- Holds the end of a robot's cable harness under the outer arm's cover, and the sockets where it is unplugged.
- Datum: the midpoint between two M4 threads at y ±37.5 in a flat deck; x toward the elbow motor, z up.
- The harness, tied flat to 26 x 10 mm, comes up through a deck opening from x -12, y ±25, and must be held just above the deck.
- Two 8-way and one 3-way snap-in sockets for 2 mm sheet: cut-outs 11 x 17.6 and 11 x 10.1. Plugs enter from below.
- An M4 earth point.
- Elbow motor: from x 8, 100 high; its plate lies on the deck within y ±31, and ±43 from x 14 on. Other drives end at x -15; two motors' leads must pass to that side: the roll motor's near the middle, about 60 above the deck, and the lift motor's at y ±34, 47 above it.
- Cover wall at y ±44.
- Hand forces only; dry. 300 a year.

Only about 23 mm lie between the drives, so the bracket is an upright sheet with everything on its face or folded over it. I use 2 mm DC01, laser-cut, bent and zinc plated; the sockets are made for that thickness.

The web stands at x -13 to -11, right beside the deck's opening, so the harness rises flat against it. Two slots, 19 mm above the deck, take the tie. Two feet fold toward the motor at y 32 to 43, outside its plate.

The top folds the same way at 123 mm and carries the three sockets in a row. Plugged in from below, their plugs still end above the 100 mm motor.

Between tie and sockets a window 32 mm wide and 84 high lets the roll motor's leads through. It leaves an 8 mm strip each side. The web narrows to 48 mm at a height of 40, so that the lift motor's leads pass over its shoulders. The earth nut is clinched into the wide lower part, clear of the cables.

The part in FreeCAD (millimetres):

```python
"""Harness bracket. x is measured from the elbow's axis, so the brief's datum lies at x = -136; z = 0 on the deck.
The heights of the tie, the window and the earth point are given from a level DECK_Z below the deck."""

import FreeCAD as App
import Part
from FreeCAD import Vector

CLEAR = {3: 3.4, 4: 4.5, 5: 5.5, 8: 9}
CLINCH = {4: dict(hole=5.4, d=7.9, h=2), 5: dict(hole=6.4, d=8.7, h=2)}  # self-clinching nuts
SHEET_T = 2  # bent to an inner radius of its thickness


def both(*places):
    """Each place, and its twin across the middle plane."""
    return [(x, side * y) for x, y in places for side in (-1, 1)]


class PLUG:
    pitch = 3
    rim = 0.6
    t = 6.8
    play = 0.1
    wall = 1.2
    catch = 0.6


SOCKET_HALF_T = PLUG.t / 2 + PLUG.play + PLUG.wall


class SNAP_IN:  # a socket for a cut-out in sheet
    collar = 1.1


WAYS = {"Brake": 2, "Brake junction": 3, "Motor": 4, "Encoder": 6, "User": 8, "Power trunk": 12, "User trunk": 16, "Signal trunk": 22}
DECK_Z = 37


class TIE:  # round the wrapped bundle, where it lies flat
    t = 1.2
    slot = (2.2, 4.6)
    across = 25.6


TIE_Y = (TIE.across + TIE.t) / 2


class YOKE:  # the harness bracket
    web = -149
    toe = -127.5
    h = 123
    half = 43
    foot_inner = 32
    arch = 8
    shoulder = 40
    neck = 24
    head = 30
    head_h = 10
    corner = 3
    tie_z = 56


YOKE_WINDOW, YOKE_FEET, YOKE_EARTH = (32, 66, 150), both((-136, 37.5)), (-36, 70)  # the window's width, foot and head
YOKE_SOCKET_X = -135.5
YOKE_SOCKETS = {"User": both((YOKE_SOCKET_X, 18)), "Brake junction": [(YOKE_SOCKET_X, 0)]}


def socket_width(ways):
    return ways / 2 * PLUG.pitch + PLUG.rim + 2 * (PLUG.play + PLUG.wall)


def socket_cut_out(ways):
    """Across and along the rows of a snap-in socket; its catch passes through."""
    return 2 * (SOCKET_HALF_T + PLUG.catch + 2 * PLUG.play), socket_width(ways) + 2 * (SNAP_IN.collar + PLUG.play)


def prism(points, direction):
    return Part.Face(Part.makePolygon(points + points[:1])).extrude(direction)


def bent_sheet(corners, half):
    """A sheet, half to each side of the middle plane, from the corners of its outline in (x, z), with its bends rounded."""
    sheet = prism([Vector(x, -half, z) for x, z, radius in corners], Vector(0, 2 * half, 0))
    for x, z, radius in corners:
        if radius:
            bend = [e for e in sheet.Edges if e.CenterOfMass.distanceToPoint(Vector(x, 0, z)) < 1e-4]
            sheet = sheet.makeFillet(radius, bend)
    return sheet


def mirrored(side):
    """An outline in (y, z) from its corners on the +y side, bottom to top."""
    return side + [(-y, z) for y, z in side[::-1]]


def yoke_web():
    """The harness bracket seen from the rear: a bar on two feet, and a frame that carries the sockets."""
    return mirrored([(YOKE.foot_inner, YOKE.arch), (YOKE.foot_inner, 0), (YOKE.half, 0), (YOKE.half, YOKE.shoulder - YOKE.corner), (YOKE.half - YOKE.corner, YOKE.shoulder),
                     (YOKE.neck, YOKE.shoulder), (YOKE.neck, YOKE.h - YOKE.head_h - YOKE.head + YOKE.neck), (YOKE.head, YOKE.h - YOKE.head_h), (YOKE.head, YOKE.h)])


def yoke_openings():
    """The window for the roll motor's leads and the slots for the tie, through the web."""
    width, foot, head = YOKE_WINDOW
    x, depth = YOKE.web - 1, SHEET_T + 2
    window = Part.makeBox(depth, width, head - foot, Vector(x, -width / 2, foot - DECK_Z))
    window = window.makeFillet(YOKE.corner, [e for e in window.Edges if e.BoundBox.XLength > depth / 2])
    slot_w, slot_h = TIE.slot
    slots = [Part.makeBox(depth, slot_w, slot_h, Vector(x, side * TIE_Y - slot_w / 2, YOKE.tie_z - DECK_Z - slot_h / 2))
             for side in (-1, 1)]
    return [window] + slots


t, inner, outer, back = SHEET_T, SHEET_T, 2 * SHEET_T, YOKE.web + SHEET_T
bracket = bent_sheet([(YOKE.web, 0, outer), (YOKE.toe, 0, 0), (YOKE.toe, t, 0), (back, t, inner), (back, YOKE.h - t, inner), (YOKE.toe, YOKE.h - t, 0),
                      (YOKE.toe, YOKE.h, 0), (YOKE.web, YOKE.h, outer)], YOKE.half + 1)
bracket = bracket.common(prism([Vector(YOKE.web - 1, y, z) for y, z in yoke_web()], Vector(1 - YOKE.web, 0, 0)))

cuts = yoke_openings()
cuts.append(Part.makeCylinder(CLINCH[4]["hole"] / 2, t + 2, Vector(YOKE.web - 1, YOKE_EARTH[0], YOKE_EARTH[1] - DECK_Z), Vector(1, 0, 0)))
for x, y in YOKE_FEET:
    cuts.append(Part.makeCylinder(CLEAR[4] / 2, t + 2, Vector(x, y, -1)))
for name, places in YOKE_SOCKETS.items():
    across, along = socket_cut_out(WAYS[name])
    for x, y in places:
        cuts.append(Part.makeBox(across, along, t + 2, Vector(x - across / 2, y - along / 2, YOKE.h - t - 1)))

result = bracket.cut(cuts).removeSplitter()
Part.show(result)
```
